Design the front half of a pipette's handle: 20,000 a year, wiped with ethanol, at most 34 mm wide. With z from its lower end and y back from the seam, it takes the rear half's four screws at x ±9, z 19.5 and x ±10, z 94.5, the upper two holding a cap at z 100; both halves hold the drive against 30 N upward by 2 mm ears, x ±11.3 and y ±4, from z 31 and 41, and its 11.6 mm tube at z 19.5, while a 20 mm collar slides below. It carries a board at y -11.5 screwed at z 30 and 72.2, a 20x35 mm display at z 52.5 under a flush 1.1 mm pane, four keys between z 74.4 and 96 stopping at y -15, their 18.4x2.8x1 mm bar at z 86.8, and a cell tray's ears at z 69 and 85.

Drive, board and cell tray all go in from the seam, so their seats open that way and the tool needs no slides. I mould the shell in PC-ABS with 2.2 mm walls; 20,000 a year pays for the tool. The outside leans in 1.5° from the seam for draft.

The slot for the drive's lower ears is 1.96 mm high at its closed end, so it pinches them and takes the push. The upper slot has 0.3 mm of play, so the two pairs of ears do not fight over the position. The lower slot's faces open by 0.6° each towards the seam, so they touch an ear only over the outer 0.04 / (2 x tan 0.6°) = 1.9 mm, about 1.06 mm wide. At four such places the halves together bear on about 8 mm²: 30 / 8 = 3.8 MPa, which is little for PC-ABS that yields at about 50 MPa.

Behind the keys the wall thickens to a flat face at y -15, because the curved inside would give their tabs no common stop. The pane lies in a recess 1.1 mm deep, which leaves a 1.1 mm ledge round an 18 x 31 mm opening for the display. A lip stands 1.2 mm past the seam and lines up the halves.

The model, in CadQuery:

```python
"""Front shell."""

import math
import cadquery as cq

DRAFT = 0.6
TOP = 100
WALL = 2.2
PANE = 1.1
COLLAR_HOLE = 20.5
LIP, LIP_FROM = 1.2, 13
ROWS = [  # level, half width, then depth and fullness in front of the seam and behind it
    (-1, 11.9, (14.5, 3), (17.6, 2.8)), (14, 12.2, (16, 3.4), (18.3, 2.8)), (29, 13, (17.3, 3.8), (19, 2.8)), (44, 14.1, (18.2, 4), (19.8, 2.8)),
    (58, 14.9, (18.6, 4), (20.4, 2.8)), (71, 14.8, (18.6, 4), (20.5, 2.8)), (81, 14.4, (18.4, 4), (20.4, 2.8)), (89, 14.1, (18.2, 3.8), (20.3, 2.8)),
    (94, 14.4, (18.4, 3.4), (20.5, 2.8)), (97.5, 15.4, (19.2, 3), (21.2, 2.7)), (101, 17.6, (20.8, 2.5), (22.8, 2.5))]
SHIELD = [(0, 16), (2.1, 16.8), (4.1, 19.3), (7.2, 26.8), (9.7, 38), (11.5, 50.5), (12, 61), (11.1, 74.3), (8.7, 85), (6.3, 90.4), (3.6, 94.2), (1.8, 95.6), (0, 96)]
KEYS_FROM = 74.4
KEYS_TO = 84.3
SOFT_Z = 79
EJECT_Z = 90
DECK_Y = -15
KEY_BAR = (18.4, 2.8, 1)
KEY_BAR_Z = 86.8
SADDLE_Z, TAB_Z = 19.5, 94.5
CASE_SCREWS = [(s * x, z) for s in (-1, 1) for x, z in ((9, SADDLE_Z), (10, TAB_Z))]
PILOT_D = 1.4
TAB_T = 1.6
BOARD_Y = -11.5
BOARD_SCREWS = [(0, 30), (0, 72.2)]
DISPLAY, DISPLAY_Z = (20, 1.5, 35), 52.5
BAY_EARS = (69, 85)
BAY_EAR_X = 12.3
BAY_EAR_Y = -1.6
BAY_EAR_T = 1.6
RISE = 14
BEARING_W = 3
NUT_MIDDLE = 4
HEAD_Z = 6.5
HEAD_L = 11
NUT_Z = HEAD_Z + HEAD_L + RISE + 0.5
NUT_L = 2 * BEARING_W + NUT_MIDDLE
PLATE_T = 2
TRAY_Z = NUT_Z - 1
PLATE_Z = NUT_Z + NUT_L - 1
EAR_X = 11.3
EAR_Y = 4
SLIDE_Z = 0.5
SLIDE_THREAD = 10
NOSE_Z = -14.5
NOSE_D = 11
NOSE_THREAD = 7


def block(xs, ys, zs):
    (x0, x1), (y0, y1), (z0, z1) = sorted(xs), sorted(ys), sorted(zs)
    return cq.Workplane("XY", origin=(x0, y0, z0)).box(x1 - x0, y1 - y0, z1 - z0, centered=False)


def polar(r, degrees):
    return r * math.cos(math.radians(degrees)), r * math.sin(math.radians(degrees))


def both_sides(half):
    return [*half, *((-x, y) for x, y in reversed(half) if x)]


def across(y):
    """The upright plane at y; it faces the front."""
    return cq.Workplane("XZ", origin=(0, y, 0))


def drafted(x, z, wide, high, y, deep, slot=False):
    """A block or slot that starts at y, runs deep to the front and widens on its way."""
    grow = 2 * abs(deep) * math.tan(math.radians(DRAFT))
    start = across(y).center(x, z)
    if slot:
        return start.slot2D(wide, high).workplane(offset=deep).slot2D(wide + grow, high + grow).loft(ruled=True)
    return start.rect(wide, high).workplane(offset=deep).rect(wide + grow, high + grow).loft(ruled=True)


def pin(x, z, r, y, deep, draft):
    """A round pin that starts at y, runs deep to the front and narrows by the draft."""
    end = r - deep * math.tan(math.radians(draft))
    return cq.Workplane(obj=cq.Solid.makeCone(r, end, deep, cq.Vector(x, y, z), cq.Vector(0, -1, 0)))


def outline(z, half, deep, n, side, past=0):
    """Half of the handle's section; it leans in from the seam, for draft."""
    lean, points = math.tan(math.radians(1.5)), []
    for k in range(17):
        c, s = polar(1, 180 * k / 16)
        r = (abs(c) ** n + abs(s) ** n) ** (-1 / n)
        depth = (deep + past) * r * s
        points.append(cq.Vector((half - lean * depth) * r * c, side * (depth - past), z))
    step = (points[1] - points[0]).Length
    tangents = [cq.Vector(-lean, way * side, 0) * step for way in (1, -1)]
    return cq.Edge.makeSpline(points, tangents=tangents, parameters=list(range(17)), scale=False)


def body(side, wall=0, past=0):
    """The front (-1) or rear (1) half of the handle, less a wall, reaching past the seam."""
    edges = [outline(z, half - wall, halves[side > 0][0] - wall, halves[side > 0][1], side, past) for z, half, *halves in ROWS]
    wires = [cq.Wire.assembleEdges([e, cq.Edge.makeLine(e.endPoint(), e.startPoint())]) for e in edges]
    return cq.Workplane(obj=cq.Solid.makeLoft(wires))


def ends(low, high):
    """The room between two levels, which close in away from the seam, for draft."""
    fall = 30 * math.tan(math.radians(DRAFT))
    points = both_sides([(0, low), (30, low + fall), (30, high - fall), (0, high)])
    return cq.Workplane("YZ").polyline(points).close().extrude(30, both=True)


def tube_r(z):
    return NOSE_D / 2 + (z - NOSE_Z - NOSE_THREAD) * math.tan(math.radians(DRAFT))


def shell_room():
    """The hollow of a shell, less its screw bosses, saddle and the pads that grip drive and cell tray."""
    room = body(-1, WALL, 2).intersect(ends(WALL, TOP + 5))
    for x, z in CASE_SCREWS:
        room = room.cut(drafted(x + math.copysign(3, x), z, 9.6, 3.6, 2.5, 25, slot=True))
    for x in (-10, 10):
        room = room.cut(drafted(x, SADDLE_Z, 12, 1, 2.5, 25))
    for x, levels in ((EAR_X + 2, (TRAY_Z + PLATE_T / 2, PLATE_Z + PLATE_T / 2)), (BAY_EAR_X + 2.25, BAY_EARS)):
        for s in (-1, 1):
            for z in levels:
                room = room.cut(drafted(s * x, z, 6, PLATE_T + 2.2, 2.5, 25))
    return room


def drive_seats():
    """What a shell leaves free for the collar, the chassis tube and the ears of its tray and of the motor plate."""
    low, high = SADDLE_Z - 1.5, SADDLE_Z + 1.5
    seats = cq.Workplane("XY", origin=(0, 0, -1)).circle(COLLAR_HOLE / 2).extrude(SLIDE_Z + SLIDE_THREAD + 3)
    seats = seats.union(
        cq.Workplane("XZ")
        .polyline([(0, low), (tube_r(low), low), (tube_r(high), high), (0, high)])
        .close()
        .revolve(360, (0, 0, 0), (0, 1, 0))
    )
    for z, play in ((TRAY_Z, -0.04), (PLATE_Z, 0.3)):
        seats = seats.union(drafted(0, z + PLATE_T / 2, 2 * EAR_X, PLATE_T + play, -EAR_Y, -2 * EAR_Y))
    return seats


# the shield on the front: window below, keys above
shield = across(-10).spline(both_sides(SHIELD), periodic=True, makeWire=True).extrude(15)
below_keys = block((-20, 20), (-5, -30), (0, KEYS_FROM))
window = shield.intersect(below_keys)
keys = shield.cut(below_keys)

room = (
    shell_room()
    .cut(block((-12, 12), (DECK_Y, -25), (KEYS_FROM - 3.5, EJECT_Z + 2)))
    .cut(block((-1.5, 1.5), (DECK_Y, -25), (EJECT_Z, TOP - 2.5)))
)
for x, z in BOARD_SCREWS:
    room = room.cut(pin(x, z, 1.9, BOARD_Y, 8, -DRAFT))

recess = window.cut(body(-1, PANE))

part = body(-1).intersect(ends(0, TOP)).faces("<Z").edges("<Y").fillet(0.7)
lip = body(1, PANE + 0.05, 1).intersect(block((-20, 20), (-1, LIP), (LIP_FROM, TOP - 0.3)))
part = part.union(lip).cut(room).cut(recess).cut(drive_seats())
part = part.cut(block((-tube_r(SADDLE_Z), tube_r(SADDLE_Z)), (0, 2), (SADDLE_Z - 1.5, SADDLE_Z + 1.5)))

# room for the display's corners
part = part.cut(drafted(0, DISPLAY_Z, DISPLAY[0] + 0.3, DISPLAY[2] + 0.3, BOARD_Y - DISPLAY[1] - 0.2, -8))

# room for the top body's tabs
part = part.cut(block((-12.2, 12.2), (LIP - TAB_T, 2), (TAB_Z - 2.6, TOP)))

# room for the keys' tabs
part = part.cut(
    across(DECK_Y)
    .polyline(both_sides([(10.7, SOFT_Z + 1.7), (10.7, SOFT_Z + 4.3), (9.3, KEYS_TO + 3), (8.1, EJECT_Z + 1.3)]))
    .close()
    .extrude(-6)
)

# seat for the key bar
part = part.cut(across(DECK_Y - KEY_BAR[2]).center(0, KEY_BAR_Z).rect(KEY_BAR[0] + 0.2, KEY_BAR[1] + 0.2).extrude(-6))

# slots for the cell tray
for z in BAY_EARS:
    part = part.cut(block((-BAY_EAR_X - 0.05, BAY_EAR_X + 0.05), (BAY_EAR_Y, 2), (z - BAY_EAR_T / 2 - 0.05, z + BAY_EAR_T / 2 + 0.05)))

# openings for keys and display
part = part.cut(keys).cut(
    across(-10).center(0, DISPLAY_Z + 1).rect(DISPLAY[0] - 2, DISPLAY[2] - 4).extrude(15).edges("|Y").fillet(1)
)

for y, places in ((BOARD_Y, BOARD_SCREWS), (LIP, CASE_SCREWS)):
    for x, z in places:
        part = part.cut(pin(x, z, PILOT_D / 2, y, 7, DRAFT))

result = part
```
